A fishing reel's line guide is driven by a worm inside a slotted steel tube. Each end of the worm needs a bearing.

Distances run outward from the frame's end face.
- Worm journal: 3.9 mm in diameter. The grooved part, 5.6 mm across, ends 6 mm inside the face.
- Tube: 6 mm inside diameter, ending 0.3 mm inside the face.
- A retaining clip of steel or a gear of acetal on the worm turns 1.2 mm outside the face and pushes inward when the guide is driven.
- Line pull goes into the tube and a separate rod, so the bearing carries only the follower's push on the worm.
- The worm turns at a quarter of spool speed, also while line runs out fast, and must drag little.
- Salt water gets in, and grease may be washed out.
- Two to a reel: 80,000 a year.

With little load and uncertain grease, acetal suits: it runs dry on steel, takes up hardly any water and can't rust. At 80,000 a year it is moulded complete.

The body is 5.95 mm across, an easy fit in the tube, and its 4.1 mm bore leaves the journal 0.2 mm of play. The wall is then 0.9 mm all along. It reaches 5.7 mm in, nearly the whole journal, and stops 0.3 mm short of the worm's grooved part so that the two don't rub.

A flange 9 mm across and 1 mm thick rests on the frame's face. It keeps the bush from sliding into the tube and is the thrust face for the clip or gear, with about 0.2 mm of play at each end. Dry acetal wears faster on acetal than on steel, and grease may be washed out, so as drawn the face toward the gear will be the first to wear. A stainless steel shim, 4 mm in bore, 8 mm across and 0.1 mm thick, must go on the journal between flange and gear: both then run on steel, and about 0.1 mm of play is left at that end.

The model, in CadQuery:

```python
"""Worm bush."""

import cadquery as cq

END_WALL = 32
TUBE_D = 7
TUBE_WALL = 0.5
WORM_HALF = 26
WORM_JOURNAL = 3.9

result = (
    cq.Workplane("XY")
    .circle(9 / 2)
    .extrude(1)
    .faces("<Z")
    .workplane()
    .circle((TUBE_D - 2 * TUBE_WALL - 0.05) / 2)
    .extrude(END_WALL - WORM_HALF - 0.3)
    .faces(">Z")
    .workplane()
    .hole(WORM_JOURNAL + 0.2)
)
```
